A light centrifuge walks if its load is unbalanced, so weight goes low in its base. Three identical pieces are stacked on the floor of the base; together they must weigh at least 450 g. Positions in mm from the rotor axis, y to the rear.

- Fixing bosses, 6.0 at the root and 8.5 high, at (±32, 2) and (0, −40); a screw with a 12 mm washer clamps the stack on each.
- Screw pillars, 12.1 at the root, at (±46, −24.5) and (±42, 26.5).
- Free floor: y from −56 to 25; x to ±61 at the front, ±65 from y −40 back.
- The motor, 27.7 across, comes down to 5 above the floor with its tags, and the air and drain slots under it reach x ±13.5 and y ±9. Leave both open.
- Stack height up to 10.
- Damp is possible.
- 60,000 pieces a year.

Steel is dense enough here, and 60,000 flat pieces a year suit a press. Each plate is 3 mm thick, 124 × 73 overall, blanked and pierced in one stroke, tumbled and zinc plated.

A notch 36 mm wide runs in from the rear edge past the axis. It clears the motor by 4 mm on each side and leaves the slots open. What remains is about 7260 mm², so a plate weighs 7260 × 3 × 0.00785 = 171 g, and three weigh 513 g.

The stack is 9 mm high, 0.5 above the bosses, so the washers clamp steel and don't bottom on plastic. Holes of 6.4 drop over the bosses, and holes of 14 pass the front pillars; the rear edge stops short of the other two. The front corners are rounded to 14 mm to follow the narrowing floor.

CAD program (build123d, mm):

```python
"""Ballast."""

from build123d import *

partition_y = 26.5
pillars = [(-46, -24.5), (46, -24.5), (-42, partition_y), (42, partition_y)]
ballast_size = (124, 73)
ballast_y = -17.5
ballast_t = 3
ballast_holes, motor_notch = [(-32, 2), (32, 2), (0, -40)], 36
boss_d = 5.8


def outline(*points):
    """A polygon; a third number rounds that corner."""
    with BuildSketch() as sketch:
        Polygon(*[p[:2] for p in points], align=None)
        for x, y, radius in (p for p in points if len(p) > 2 and p[2]):
            fillet(sketch.vertices().sort_by_distance((x, y, 0))[0], radius)
    return sketch.sketch


ballast_front, ballast_back, ballast_x = ballast_y - ballast_size[1] / 2, ballast_y + ballast_size[1] / 2, ballast_size[0] / 2
ballast_half = [(ballast_x, ballast_front, 14), (ballast_x, ballast_back, 8), (motor_notch / 2, ballast_back, 4), (motor_notch / 2, -motor_notch / 2, 12)]
ballast_outline = ballast_half + [(-x, y, r) for x, y, r in reversed(ballast_half)]
ballast_punches = [(boss_d + 0.6, x, y) for x, y in ballast_holes] + [(14, x, y) for x, y in pillars[:2]]
shape = outline(*ballast_outline)
holes = ballast_punches
thickness = ballast_t

with BuildPart() as part:
    with BuildSketch():
        add(shape)
        for d, x, y in holes:
            with Locations((x, y)):
                Circle(d / 2, mode=Mode.SUBTRACT)
    extrude(amount=thickness)

result = part.part
```
